This flat part carries one drone motor at the tip of an arm. From the motor's axis, with x pointing outward along the arm, it meets: the motor's 40 mm pilot and 74 mm flange, with four M5 screws on a 60 mm circle, two along x and two across; two M5 arm screws at x = -92, y = ±12 mm, in a flat on the arm's end that stops at a shoulder at x = -108 mm; and an M6 screw for each ring strut at x = -43, y = ±103.5 mm. Three motor leads, with plugs 7.5 mm across, must pass one by one through a grommet with a 12 mm way and a 16 mm seat, just inboard of the flange. The motor lifts with 250 N; up to 180 N of this bends the part between motor and arm screws, both ends being held level. It stands in the rotor's downwash, in rain and fertiliser. 200 a year.

All the interfaces lie in one plane, so a laser-cut plate does the job without bends or machining. The narrowest loaded section is at the arm screws: 42 mm wide, or 31 mm between holes. With both ends held level, the moment there is 180 N x 46 mm = 8.3 N m. At 4 mm thickness the section modulus is 31 x 4² / 6 = 83 mm³, which gives 100 MPa. That is modest for 7075-T6.

The outline follows the loads: a tail to the arm, a rounded nose round the motor and a wing to each strut screw, with large radii between them. A 24 mm hole in each wing saves weight.

The centre hole is 40.3 mm for the pilot. The grommet's 16 mm hole sits at x = -49 mm, so its edge is 4 mm clear of the motor's flange. Edges are tumbled so that they don't cut leads or hands, and the plate is anodised.

The model, in FreeCAD:

```python
"""Motor plate."""

import math
import FreeCAD as App
import Part
from FreeCAD import Vector

ARM_COUNT = 8
ARM_STEP = 360 / ARM_COUNT
MOTOR_RADIUS = 1830
ARM_END = 1692
MOTOR_PLATE = 4
PLUG_FLAT_FROM = 30
PLUG_SCREW = (46, 12)  # from the tube's end, and across
PLUG_X = ARM_END - MOTOR_RADIUS
STRUT_ANGLE = 90 + ARM_STEP / 2
SOCKET_START = 92
SOCKET_LENGTH = 40
PHASE_X = -49
PHASE_HOLE = 16
MOTOR_HOLES = 60  # four M5 on this circle
BASE_PILOT = 40
CLEAR = {3: 3.4, 4: 4.5, 5: 5.5, 6: 6.6, 8: 8.4}


def polar(radius, angle, about=(0, 0)):
    return about[0] + radius * math.cos(math.radians(angle)), about[1] + radius * math.sin(math.radians(angle))


def swung(point, angle):
    """A point of the plan, turned about the origin."""
    return polar(point[1], angle + 90, polar(point[0], angle))


def circle_of(diameter, count, start=0):
    return [polar(diameter / 2, start + 360 * k / count) for k in range(count)]


def mirrored(*corners):
    """The corners of one half, then those across the x axis."""
    return [*corners, *[(x, -y, *r) for x, y, *r in corners[::-1] if y]]


def outline(*corners):
    """A face through corners (x, y, radius), each rounded."""
    points = [Vector(x, y, 0) for x, y, radius in corners]
    arcs = []
    for i, (x, y, radius) in enumerate(corners):
        corner = points[i]
        back = (points[i - 1] - corner).normalize()
        ahead = (points[(i + 1) % len(points)] - corner).normalize()
        half = back.getAngle(ahead) / 2
        reach = radius / math.tan(half)
        middle = corner + (back + ahead).normalize() * (radius / math.sin(half) - radius)
        arcs.append((corner + back * reach, middle, corner + ahead * reach))
    edges = []
    for i, (start, middle, end) in enumerate(arcs):
        edges.append(Part.Arc(start, middle, end).toShape())
        edges.append(Part.LineSegment(end, arcs[(i + 1) % len(arcs)][0]).toShape())
    return Part.Face(Part.Wire(edges))


def drills(places, diameter):
    return [Part.makeCylinder(diameter / 2, MOTOR_PLATE + 2, Vector(x, y, -1)) for x, y in places]


PLUG_SCREWS_AT = [(PLUG_X + PLUG_SCREW[0], side * PLUG_SCREW[1]) for side in (-1, 1)]
SOCKET_SCREWS = [polar(SOCKET_START + SOCKET_LENGTH / 2, side * STRUT_ANGLE) for side in (-1, 1)]
POSTS = [(0, side * MOTOR_HOLES / 2) for side in (-1, 1)]


def node_plate(*nose):
    """The plate, with a tail for the arm and a wing for each strut, and the holes for arm, struts and the motor's two screws across."""
    tail, tip = PLUG_X + PLUG_FLAT_FROM + 0.5, SOCKET_START + SOCKET_LENGTH
    face = outline(*mirrored(
        *nose,
        (*swung((tip, -20), STRUT_ANGLE), 14),
        (*swung((tip, 20), STRUT_ANGLE), 14),
        (-62, 42, 40),
        (tail + 22, 21, 20),
        (tail, 21, 4),
    ))
    holes = drills(PLUG_SCREWS_AT + POSTS, CLEAR[5])
    holes += drills(SOCKET_SCREWS, CLEAR[6])
    holes += drills([(-34, -64), (-34, 64)], 24)
    return face.extrude(Vector(0, 0, MOTOR_PLATE)).cut(holes)


plate = node_plate((40, 26, 30), (2, 48, 30))
holes = drills([(0, 0)], BASE_PILOT + 0.3)
holes += drills(circle_of(MOTOR_HOLES, 2), CLEAR[5])
holes += drills([(PHASE_X, 0)], PHASE_HOLE)
plate = plate.cut(holes)

result = plate
Part.show(result)
```
